- One stands at each end of a finned condenser. It holds the tubes, closes the side of the air duct and joins the fan shroud to the cabinet's rear panel.
- Datum: end face of the fin pack, tube row's plane, mid-height.
- Tubes: eight at 30 mm pitch in one upright row, 8 mm outside when slid in, then expanded to 8.25 mm.
- Rear panel: inner face 25 mm behind the tube row.
- Shroud: inner face 41 mm in front of it.
- Panel and shroud each have 4.5 mm holes 12 mm outward from the fins, 105 mm above and below the middle. They are reached only from outside the duct.
- Load: fins, tubes, shroud and fan weigh about 3 kg, so 15 N on each plate.
- Room: 243 mm high, 24 mm outward from the fins, where a capillary tube crosses one end.
- Either end must accept the same part. 240 a year.

The plate has to fill the 66 mm between rear panel and shroud, or air would slip past the fins. A U-shaped channel does that and gives a flange to each neighbour. I laser cut and bend it from 1.2 mm galvanised steel, which is ample for 15 N.

- **Web:** 66 mm wide and 240 mm high, flat against the fins. The tube row is off centre, 25 mm from the rear flange.
- **Tube holes:** 8.15 mm. An 8 mm tube slides in and then grips when expanded to 8.25 mm, so the condenser needs no other fixing.
- **Flanges:** 20 mm deep, pointing away from the fins so that the web can lie against them. They also stiffen the sheet.
- **Nuts:** four M4 clinch nuts, 12 mm out from the fins. The screws enter from outside the duct, and each nut's body clears the bend by more than 5 mm.
- **One part for both ends:** holes and nuts are symmetrical about mid-height. Turned upside down, the plate fits the opposite end.

CAD program (FreeCAD, mm):

```python
"""Tube plate."""

import FreeCAD as App
import Part
from FreeCAD import Vector

X, Y, Z = Vector(1, 0, 0), Vector(0, 1, 0), Vector(0, 0, 1)  # rearward, to the operator's left, up
BOTH = (-1, 1)
CLINCH = {4: (5.4, 7.9), 5: (6.4, 8.7)}  # shank and body of a clinch nut


def four(x, y):
    return [(i * x, j * y) for i in BOTH for j in BOTH]


DEPTH = 590
THICK, THIN = 2, 1.2  # steel sheet
BACK = DEPTH - THICK
FIN_T = 0.2
FIN_PITCH = 2.5
FINS = 80
TUBE_PITCH = 30
TUBES = 8
FIN_HOLE = 8.15
PACK_L, PACK_H = (FINS - 1) * FIN_PITCH + FIN_T, TUBES * TUBE_PITCH
PACK_X, PACK_Y, PACK_Z, DUCT_L, DUCT_LIP = BACK - 25, -34, 217, 66, 20
TUBE_Z = [(i - (TUBES - 1) / 2) * TUBE_PITCH for i in range(TUBES)]
FAN_X = BACK - DUCT_L - THIN
BOLTED = {
    "shroud": [Vector(FAN_X, PACK_Y + y, PACK_Z + z) for y, z in four(PACK_L / 2 + 12, 105)],
    "duct": [Vector(DEPTH, PACK_Y + y, PACK_Z + z) for y, z in four(PACK_L / 2 + 12, 105)],
}


def pierce(shape, points, axis, d, reach=6):
    return shape.cut([Part.makeCylinder(d / 2, 2 * reach, p - axis * reach, axis) for p in points])


def fold(t, front, rear, lip, height):
    """Sheet bent to a channel at a radius of t, centred on z = 0."""
    outline = [
        (front, lip), (front, 0), (rear, 0), (rear, lip),
        (rear - t, lip), (rear - t, t), (front + t, t), (front + t, lip),
    ]
    points = [Vector(x, y, -height / 2) for x, y in outline]
    sheet = Part.Face(Part.makePolygon(points + points[:1])).extrude(Z * height)
    # inside of the bends, then outside
    for y, radius in ((t, t), (0, 2 * t)):
        edges = [e for e in sheet.Edges if abs(e.CenterOfMass.y - y) < 1e-4 and abs(e.CenterOfMass.z) < 1e-4]
        sheet = sheet.makeFillet(radius, edges)
    return sheet


front, rear = BACK - DUCT_L - PACK_X, BACK - PACK_X
plate = fold(THIN, front, rear, DUCT_LIP, PACK_H)
plate = pierce(plate, [Vector(0, 0, z) for z in TUBE_Z], Y, FIN_HOLE)
origin = Vector(PACK_X, PACK_Y + PACK_L / 2, PACK_Z)
plate = pierce(plate, [p - origin for p in BOLTED["shroud"] + BOLTED["duct"] if p.y > PACK_Y], X, CLINCH[4][0])

result = plate
Part.show(result)
```
